- Carries a depth camera beside a robot's hand, looking the way the fingers point.
- Datum: the hand's axis, at the plane of its last joint; heights run toward the fingers.
- The hand's neck can be gripped from 11 to 20 mm up, where it is 64.8 mm across. Below that a loose band, 69 across, covers the joint up to 10 mm and must not be touched.
- A separate half clamp closes round the other side of the neck, with M3 screws across at height 15, 43 mm each side of the axis.
- Camera: 90 x 25 x 25 mm, 72 g, two M3 threads 45 mm apart in its back.
- The best distance from the axis isn't known: allow from about 60 to 95 mm.
- It may be knocked with 20 N at the camera.
- The hand has no holes to spare. Three a year.

With no holes in the hand, the plate has to hold by clamping. It is half a collar and a shelf in one piece, sintered in PA12, which is light at the end of an arm.

The collar grips only the 9 mm of neck that is free. Below, it opens to 70 mm and passes over the band with 0.5 to spare. Its parting face stands 0.5 back from the axis, so the screws close on the neck before the two halves meet.

The shelf is 5 mm thick, 77 wide and reaches 108 from the axis. Five cross slots, 10 apart from 56 to 96 mm, set the camera's distance. Each slot is 2 mm longer than the screws need, for a little sideways adjustment.

Beside the slots two strips of 13.5 mm remain. With the camera at the outermost place, a 20 N knock on its corner lands 52.5 mm beyond the innermost slot and 45 mm to the side. At worst the nearer strip carries 20 x 77 / 64 = 24 N by itself, which gives 24 x 52.5 / 56 = 22.5 MPa there, half of the 45 or so at which sintered PA12 breaks.

The model, in CadQuery:

```python
"""Camera plate."""

import cadquery as cq

LINK, BAND = 64, 69
COLLAR_D, COLLAR_FROM, COLLAR_TO, CAMERA_REACH, CAMERA_PLATE_T = 78, -6, 20, 108, 5
CAMERA_X = -96
CAMERA_SCREWS = 45
CLEAR = {1.6: 1.8, 2: 2.4, 2.5: 2.9, 3: 3.4, 4: 4.5, 5: 5.5, 6: 6.6}

COLLAR_SCREWS = [(y, COLLAR_TO - 5) for y in (-COLLAR_D / 2 - 4, COLLAR_D / 2 + 4)]  # level with the land that grips


def camera_collar(side):
    """Half of the clamp round the palm's neck, with its two lugs."""
    grip = LINK / 2 + 0.4
    ring = (
        cq.Workplane("XZ")
        .polyline([(BAND / 2 + 0.5, COLLAR_FROM), (COLLAR_D / 2, COLLAR_FROM), (COLLAR_D / 2, COLLAR_TO),
                   (grip, COLLAR_TO), (grip, 11), (BAND / 2 + 0.5, 11)])
        .close()
        .revolve(360, (0, 0, 0), (0, 1, 0))
    )
    lugs = (
        cq.Workplane("XY", origin=(0, 0, COLLAR_TO - 14))
        .pushPoints([(0, y * (COLLAR_D / 2 + 3)) for y in (-1, 1)])
        .rect(16, 10)
        .extrude(14)
    )
    other_half = (
        cq.Workplane("XY", origin=(side * (0.5 - COLLAR_D / 2), 0, COLLAR_FROM))
        .rect(COLLAR_D, 2 * COLLAR_D)
        .extrude(COLLAR_TO - COLLAR_FROM)
    )
    screws = cq.Workplane("YZ").pushPoints(COLLAR_SCREWS).circle(CLEAR[3] / 2).extrude(20, both=True)
    return ring.union(lugs).cut(other_half).cut(screws)


base = cq.Workplane("XY", origin=(0, 0, COLLAR_FROM))
neck = base.circle(COLLAR_D / 2 - 2).extrude(CAMERA_PLATE_T)
slots = (  # slots to set the camera
    base.pushPoints([(CAMERA_X + 10 * k, 0) for k in range(5)])
    .slot2D(CAMERA_SCREWS + 2 + CLEAR[3], CLEAR[3], 90)
    .extrude(CAMERA_PLATE_T)
)
plate = (
    cq.Workplane("XY", origin=(-CAMERA_REACH / 2 - 0.25, 0, COLLAR_FROM))
    .rect(CAMERA_REACH - 0.5, COLLAR_D - 0.6)
    .extrude(CAMERA_PLATE_T)
    .edges("|Z")
    .fillet(6)
    .cut(neck)
    .cut(slots)
)

result = camera_collar(-1).union(plate)
```
